- Closes a wheel motor's case, carries one rotor bearing and anchors three planet gears.
- Datum: the joint face on the motor's axis; plus is toward the gears.
- Case: bore 85.05 mm, outside 99 mm. On a 92 mm circle it has six M3 threads at 40, 80, 160, 200, 280 and 320°, and two pressed 3 mm dowels at 60 and 180°, placed within 0.02 mm.
- Bearing 15 x 28 x 7 mm, from −6 to +1 mm.
- Windings, 65.6 mm inside, reach to −3.5 mm; the rotor to −8 mm.
- Three gear pins stand on +5 mm, on a 54 mm circle at 0, 120 and 240°. Each has a 9.98 mm spigot, 2 mm long, and an M5 screw.
- Gear reaction: 68 N m at peak. Side load: 700 N, 36 mm from the datum.
- 240 a year.

The bearing must run true to the stator while the gears try to twist the part round. It is turned from 6061, with register and bearing seat in one chucking.

- An 85 mm register centres it in the case. The 5 mm flange matches the case's 99 mm.
- A 63 mm nose reaches inside the windings to −6 mm. It houses the bearing and gives the M5 threads 8.7 mm of depth.
- The bearing seat is 28.03 mm, which leaves room for retaining compound. A 24.5 mm hole leaves a shoulder.
- Counterbores of 10 mm, 2.3 mm deep, locate the pins. At 2 mm they would be no deeper than the spigots are long, and a pin might stand on its spigot's end instead of on the face. The other 0.3 mm keeps the spigots clear of the bottom.
- The dowels take the reaction. They stand 92 x sin 60° = 79.7 mm apart, so each bears 68 / 0.0797 = 850 N, or 57 MPa on the flange.
- The dowels' holes are reamed to 3.05 mm, a slip fit, so that the shield comes off for service. With the holes of both parts placed within 0.02 mm, the spacings can differ by 0.04 mm, and dowels of up to 3.008 mm leave 0.042 mm. Holes of 3.03 mm would leave only 0.022 mm.

The part in OpenSCAD (millimetres):

```openscad
// Motor shield. z runs along the motor's axis toward the gears; the joint face, which is the brief's datum, lies at z = 103.

$fn = 192;

eps = 0.01;

CLEAR = 3.4;  // M3
BOND = 0.03;  // play for retaining compound
LEAD = 0.5;   // lead-in on the edges

MODULE = 1;
SUN_TEETH = 12;
PLANET_TEETH = 42;
CASE_TO = 103;
SHIELD_FROM = 97;
SHIELD_TO = 108;
SHIELD_D = 99;
STATOR_D = 85;
COLLAR_D = 63;
COLLAR_TO = 100.5;
BEARING_D = 28 + BOND;
BEARING_TO = SHIELD_FROM + 7.2;
BORE_D = 24.5;
DOWEL_D = 3;
DOWEL_SLIP = 0.05;  // the dowels' spacing can differ by 0.04 between case and shield
PIN_D = 5;
PIN_HEAD_D = 10;
PIN_HEAD_DEPTH = 2.3;  // 0.3 deeper than the pins' spigots are long

function circle_of(d, count, first = 0) =
    [for (k = [0 : count - 1]) d / 2 * [cos(first + k * 360 / count), sin(first + k * 360 / count)]];

PLANETS = circle_of(MODULE * (SUN_TEETH + PLANET_TEETH), 3);
SHIELD_SCREWS = concat(circle_of(92, 3, 40), circle_of(92, 3, 80));
SHIELD_DOWELS = [for (k = [0, 1]) circle_of(92, 3, 60)[k]];

// A disc with a lead-in at its lower edge and, if wanted, at its upper edge.
module shield_profile() {
    polygon([
        // outside
        [COLLAR_D / 2 - LEAD, SHIELD_FROM],
        [COLLAR_D / 2, SHIELD_FROM + LEAD],
        [COLLAR_D / 2, COLLAR_TO],
        [STATOR_D / 2 - LEAD, COLLAR_TO],
        [STATOR_D / 2, COLLAR_TO + LEAD],
        [STATOR_D / 2, CASE_TO],
        [SHIELD_D / 2 - LEAD, CASE_TO],
        [SHIELD_D / 2, CASE_TO + LEAD],
        [SHIELD_D / 2, SHIELD_TO - LEAD],
        [SHIELD_D / 2 - LEAD, SHIELD_TO],
        // inside
        [BORE_D / 2 + LEAD, SHIELD_TO],
        [BORE_D / 2, SHIELD_TO - LEAD],
        [BORE_D / 2, BEARING_TO + LEAD],
        [BORE_D / 2 + LEAD, BEARING_TO],
        [BEARING_D / 2, BEARING_TO],
        [BEARING_D / 2, SHIELD_FROM + LEAD],
        [BEARING_D / 2 + LEAD, SHIELD_FROM]
    ]);
}

module bore(d, low, high, at) {
    for (p = at)
        translate([p[0], p[1], low - eps])
            cylinder(d = d, h = high - low + 2 * eps);
}

difference() {
    rotate_extrude() shield_profile();

    bore(CLEAR, CASE_TO, SHIELD_TO, SHIELD_SCREWS);
    bore(DOWEL_D + DOWEL_SLIP, CASE_TO, SHIELD_TO, SHIELD_DOWELS);

    // planet pins, with a counterbore for their spigots
    bore(PIN_D, SHIELD_FROM, SHIELD_TO, PLANETS);
    bore(PIN_HEAD_D, SHIELD_TO - PIN_HEAD_DEPTH + eps, SHIELD_TO, PLANETS);
}
```
